- Four of these legs carry a generator set's cooling pack above the skid rails, one under each mounting stud.
- Below: a rail's top flange, flat and 100 mm wide. All distances across are from the middle of that flange.
- Above: a stool plate 4.76 mm thick, whose underside must lie 70 mm over the flange to bring the radiator level with its fan.
- The stud's axis is 42 mm outboard. Round it, on the plate, lies a rubber pad 64 mm square, which needs firm support right to its outer edge.
- Load: the pack weighs about 190 kg dry and holds about 35 kg of coolant (estimates), so (190 + 35) × 9.81 / 4 = 552 N a leg.
- The set passes a 1.2 m doorway, so the leg should reach no more than 100 mm outboard.
- Painted steelwork around it, indoors; 240 legs a year.

Height is what matters here: 70 mm between rail and stool plate, under a load of only 552 N. A 70 × 50 mm box section with 4 mm walls, laid across the rail with its 70 mm side upright, gives that height straight from stock. It needs one saw length of 120 mm and no machining. S235 suits the welds to the rail and the plate.

The closed section offers a flat face at top and bottom, and its two upright walls take the weight directly.

The stud stands only 8 mm inside the flange's outer edge, so 24 mm of the rubber pad's width lies beyond the rail. The leg therefore runs 32 mm past the flange, to 82 mm outboard, which is 8 mm more than the pad reaches. At the other end it stops 12 mm short of the flange's inner edge and leaves a ledge for the weld.

The part in build123d (millimetres):

```python
"""Stool leg. The origin is on the stud's axis, at the top of the rail's flange; y points inboard and z up."""

from build123d import *

X, Y, Z = Vector(1, 0, 0), Vector(0, 1, 0), Vector(0, 0, 1)
ADD = Mode.ADD


def outline(points):
    """A closed polygon; a third number rounds that corner."""
    with BuildSketch() as sketch:
        with BuildLine():
            Polyline([p[:2] for p in points], close=True)
        make_face()
        for u, v, radius in (p for p in points if len(p) > 2 and p[2]):
            fillet(sketch.vertices().sort_by_distance((u, v, 0))[0], radius)
    return sketch.sketch


def rect(u0, u1, v0, v1, radius=0.0):
    return outline([(u0, v0, radius), (u1, v0, radius), (u1, v1, radius), (u0, v1, radius)])


def prism(axis, start, end, sketch, mode=ADD, draft=0):
    """Extrudes a sketch along an axis. The sketch is in y, z for "x"; in x, z for "y"; in x, y for "z"."""
    plane, way = {"x": (Plane.YZ.offset(start), X), "y": (Plane.XZ.offset(-start), Y), "z": (Plane.XY.offset(start), Z)}[axis]
    way = way * (1 if end > start else -1)
    if not draft:
        return extrude([plane * face for face in sketch.faces()], abs(end - start), dir=way, mode=mode)
    block = extrude(sketch.faces(), abs(end - start), taper=draft, mode=Mode.PRIVATE)
    return add(plane * (block if way.dot(plane.z_dir) > 0 else block.mirror(Plane.XY)), mode=mode)


STOOL_LEG = 70

with BuildPart() as leg:
    prism("y", -40, 80, rect(-25, 25, 0, STOOL_LEG, 6) - rect(-21, 21, 4, STOOL_LEG - 4, 2))

result = leg.part
```
